- Deck, nose and front skirt of an operator's console, with an open well through which panels are loaded. 120 a year.
- Datum: machine centre (x), cabinet front (y), floor (z), in mm.
- End cheeks close it at x = ±612. The frame's top is at z = 600, y = 0.
- Housing faces stand at y = 430 and meet the deck at z = 768; the opening between them is x = ±412.
- Fixtures, 350 mm long, come forward to y = 75 and are loaded from above.
- Light beams cross the well from y = 80 back, up to z = 721. Their receivers stand at x = 437 to 454 on each side.
- Each side takes three 22 mm buttons, contact blocks 30 × 38.
- Operators rest their wrists on the front and lean on it.

Wrists and leaning ask for a rounded, stiff front. One 2 mm DC01 sheet is laser cut and bent: a deck sloping 4 degrees forward, a nose of 42 mm radius and a skirt down to the frame. In front of the well the section is 142 mm deep, so the narrow strip there acts as a deep beam between the cheeks.

The well is 824 mm wide, in line with the housings, and starts at y = 75, level with the fixtures' front edge. All three edges are folded down. The front lip leans about 1 mm over that edge, so a full-size panel is lifted out slightly to the rear, where 5 mm are free. The front lip is 20 mm, under the wrists. The side lips are only 14 mm, which keeps them about 7 mm above the light beams; 20 mm would leave less than 2.

Button holes are 22.3 mm at 55 mm pitch, with 17 mm between contact blocks. At x = ±480 the blocks clear the receivers by 11 mm. Free edges are ground, and the skin is coated after welding.

The model, in build123d:

```python
"""Console skin."""

import math
from functools import cache
from itertools import product as combinations
from build123d import *

RIGHT = (1, 0, 0)
SIDES = (-1, 1)
CUT = Mode.SUBTRACT
STANDING = (Align.CENTER, Align.CENTER, Align.MIN)


def pm(half, middle=0):
    """The two places at half to each side of middle."""
    return middle - half, middle + half


def row(pitch, count, middle=0):
    return tuple(middle + pitch * (k - (count - 1) / 2) for k in range(count))


def grid(xs, ys, zs):
    """All points of these coordinates, each a number or several."""
    return list(combinations(*(v if isinstance(v, (tuple, list)) else (v,) for v in (xs, ys, zs))))


THICK = 2
HALF = 614
FRAME_Z1 = 600
WELL, WELL_Y, WELL_LIP, WELL_SIDE_LIP = 412, 71, 20, 14
FACE_Y = 430
DECK_Z = 768
NOSE = (-50, 733, 42)
SKIRT_Z = 620
DECK_SLOPE = math.degrees(math.atan2(DECK_Z - NOSE[1], FACE_Y - NOSE[0]))
CONSOLE_REAR = FACE_Y - 0.5
CONSOLE_LINE = [(CONSOLE_REAR, DECK_Z - 0.5 * math.tan(math.radians(DECK_SLOPE))), NOSE, (0, SKIRT_Z), (0, FRAME_Z1)]
BUTTON_X, BUTTON_Y, BUTTON_PITCH, BUTTON_HOLE = 480, 215, 55, 22.3


def rod(points, way, d, length, mode=Mode.ADD):
    with Locations(*[Location(Plane(p, z_dir=way)) for p in points]):
        Cylinder(d / 2, length, align=STANDING, mode=mode)


def drill(points, way, d, depth):
    rod(points, way, d, depth, CUT)


def prism(plane, corners, t, mode=Mode.ADD):
    """A polygon on a plane, t thick along its normal; a third number is a corner's radius."""
    with BuildSketch(plane) as outline:
        with BuildLine():
            Polyline(*[c[:2] for c in corners], close=True)
        make_face()
        for c in corners:
            if len(c) > 2:
                fillet(outline.vertices().sort_by_distance((*c[:2], 0))[0], c[2])
    extrude(outline.sketch, t, dir=plane.z_dir, mode=mode)


def trace(line, t, inset):
    """Draws a sheet's line with its bends, inset to the left, and gives its two ends. A third number is a bend's outer radius."""
    points = [Vector(p[:2]) for p in line]
    ways = [(b - a).normalized() for a, b in zip(points, points[1:])]
    lefts = [Vector(-w.Y, w.X) * inset for w in ways]
    start = last = points[0] + lefts[0]
    for k in range(1, len(points) - 1):
        turn = math.atan2(ways[k - 1].cross(ways[k]).Z, ways[k - 1].dot(ways[k]))
        radius = (line[k][2] if len(line[k]) > 2 else 2 * t) - t * (turn < 0)
        reach = radius * math.tan(abs(turn) / 2)
        a, b = points[k] - ways[k - 1] * reach + lefts[k - 1], points[k] + ways[k] * reach + lefts[k]
        if inset < radius or turn < 0:
            Line(last, a)
            TangentArc(a, b, tangent=ways[k - 1])
        else:  # further in than the bend's centre the line has a corner
            b = points[k] + (lefts[k - 1] + lefts[k]) / (1 + math.cos(turn))
            Line(last, b)
        last = b
    Line(last, points[-1] + lefts[-1])
    return start, points[-1] + lefts[-1]


def bent(plane, line, t, span, insets=None, mode=Mode.ADD):
    """Sheet of thickness t to the left of a line on a plane, over a span along the plane's normal."""
    with BuildSketch(plane.offset(min(span))) as section:
        with BuildLine():
            near, far = (trace(line, t, inset) for inset in insets or (0, t))
            Line(near[0], far[0])
            Line(near[1], far[1])
        make_face()
    extrude(section.sketch, abs(span[1] - span[0]), dir=plane.z_dir, mode=mode)


def on_plane(plane, points):
    return [tuple(plane.from_local_coords(p)) for p in points]


def deck(x, y):
    """The console's sloping top at x, y."""
    return Plane((x, y, DECK_Z - (FACE_Y - y) * math.tan(math.radians(DECK_SLOPE)))).rotated((DECK_SLOPE, 0, 0))


@cache
def make_console_skin():
    top = deck(0, WELL_Y)
    length = (FACE_Y - WELL_Y) / math.cos(math.radians(DECK_SLOPE))
    edge = 2 * THICK
    with BuildPart() as skin:
        bent(Plane.YZ, CONSOLE_LINE, THICK, pm(HALF - THICK))
        prism(top.offset(1), [(-WELL - edge, 0), (WELL + edge, 0), (WELL + edge, length + 1), (-WELL - edge, length + 1)], -THICK - 2, CUT)
        across = Plane(top.origin, RIGHT, -top.y_dir)
        bent(across, [(WELL + 20, 0), (WELL, 0), (WELL, -WELL_SIDE_LIP)], THICK, (4 - length, -edge))  # lips along the well
        bent(across, [(-WELL, -WELL_SIDE_LIP), (-WELL, 0), (-WELL - 20, 0)], THICK, (4 - length, -edge))
        bent(Plane(top.origin, top.y_dir, RIGHT), [(edge, -WELL_LIP), (edge, 0), (-20, 0)], THICK, pm(WELL - WELL_LIP))  # and under the operator's wrists
        for s in SIDES:
            drill(on_plane(deck(s * BUTTON_X, BUTTON_Y), grid(0, row(BUTTON_PITCH, 3), 0)), -top.z_dir, BUTTON_HOLE, THICK)
    return skin.part


result = make_console_skin()
```
